The posts of a robot stand are open steel tubes, 50 × 50 mm with a 3 mm wall and 4.5 mm outside corners. Each needs an end that the stand's top plate can be screwed to.

The top plate is 10 mm thick and lies flat on all four posts. One M10 countersunk screw, 20 mm long, comes down on each post's centre line. The posts stand on a 404 mm square.

When the arm stops hard it tilts the top plate with about 300 N m. The top plate comes off for service, so the thread must stand repeated use. The whole frame is welded and coated as one piece. We need 4,000 a year.

Tilt pulls hardest when the arm stops over a corner. One post then takes it alone, with 300 / (0.404 × √2) = 525 N, which is little for an M10 screw. Thread length for repeated use decides the thickness instead.

The screw reaches 20 − 10 = 10 mm below the top plate. A 10 mm cap uses all of it and gives more than six turns, where a 5 mm cap would give three.

I cut the cap by laser from S235, which welds to the tube. It has the tube's own outline, 50 mm square with 4.5 mm corners, so it can be lined up by its edges and closes the tube.

One M10 thread goes through the middle. It is tapped after welding, when heat can no longer distort it.

The model, in CadQuery:

```python
"""Post cap."""

import cadquery as cq

TUBE_W = 50
TUBE_R = 4.5
CAP_T = 10

w = TUBE_W
h = TUBE_W
t = CAP_T
corner = TUBE_R

result = (
    cq.Workplane("XY")
    .rect(w, h)
    .extrude(t)
    .edges("|Z")
    .fillet(corner)
    .faces(">Z")
    .workplane()
    .hole(10)
)
```
